- Job: tells a slotted optical switch that a belt-driven carriage has come home, about 2 mm before its end stop.
- Datum: midway between the two screws of the carriage's belt clamp, on the clamp's outer face. x points to the switch, z up.
- The clamp's face is 19 x 8. Its screws are M2.5, at x = -5 and 5.
- At the end stop the switch's middle is at x = 24. Its slot is 3.2 wide, opens downward at z = 14.3 and ends at z = 22.1. The slot's middle plane is 0.4 off the clamp's face.
- A belt idler, 16 across its flanges, has its axis at x = 22, z = 2.1 when the carriage is at the stop. A 6 mm spacer on its screw lies in the flag's plane.
- No load but its own inertia; laboratory air with some acid vapour.
- 600 a year.

The flag has to reach out over the idler and enter a slot above it, so it is a flat crank. A 19 x 8 foot lies on the clamp, an upright 9.5 wide rises from it, and a 6 mm high blade runs out to x = 26. That is 2 mm past the switch's middle at the end stop.

The blade spans z = 13.6 to 19.6. It passes 3.5 above the idler's flanges, enters the slot by 5.3 and stays 2.5 short of its end.

The sheet is 0.8 thick, which leaves 1.2 each side in the 3.2 slot. Stainless 304 stands the air without a coating that could flake into the switch. The whole shape is flat, so one laser cut makes it. Two 2.9 holes take the clamp's own screws, and all corners have a 1 mm radius.

CAD program (CadQuery, mm):

```python
"""X flag, drawn flat: origin midway between the screws, x to the switch, y up (the brief's z). z = 0 is the face away from the clamp."""

import math
import cadquery as cq

BELT_PITCH = 2
PULLEY_TEETH = 20
BELT_LAND = 0.25
BELT_R = PULLEY_TEETH * BELT_PITCH / (2 * math.pi)
CLAMP_L = 19
CLAMP_H = 8
CLAMP_HOLES = 10
CLAMP_DROP = BELT_R - BELT_LAND - CLAMP_H / 2  # the clamp's screws under the pulleys' axes
FLAG_T, FLAG_W, FLAG_RISE = 0.8, 6, 14.5
X_TRAVEL = 350
X_SENSOR_X = -203
STEM_X = -4
X_FLAG_REACH = STEM_X - X_TRAVEL / 2 - X_SENSOR_X + 2
CLEAR = {2.5: 2.9, 3: 3.4, 4: 4.5}

reach = X_FLAG_REACH

blade = FLAG_RISE + CLAMP_DROP
flag = (
    cq.Workplane("XY")
    .polyline(
        [
            (-CLAMP_L / 2, -CLAMP_H / 2),
            (CLAMP_L / 2, -CLAMP_H / 2),
            (CLAMP_L / 2, blade - FLAG_W / 2),
            (reach, blade - FLAG_W / 2),
            (reach, blade + FLAG_W / 2),
            (0, blade + FLAG_W / 2),
            (0, CLAMP_H / 2),
            (-CLAMP_L / 2, CLAMP_H / 2),
        ]
    )
    .close()
    .extrude(FLAG_T)
    .edges("|Z")
    .fillet(1)
    .faces(">Z")
    .workplane(origin=(0, 0, 0))
    .rarray(CLAMP_HOLES, 1, 2, 1)
    .hole(CLEAR[2.5])
)

result = flag
```
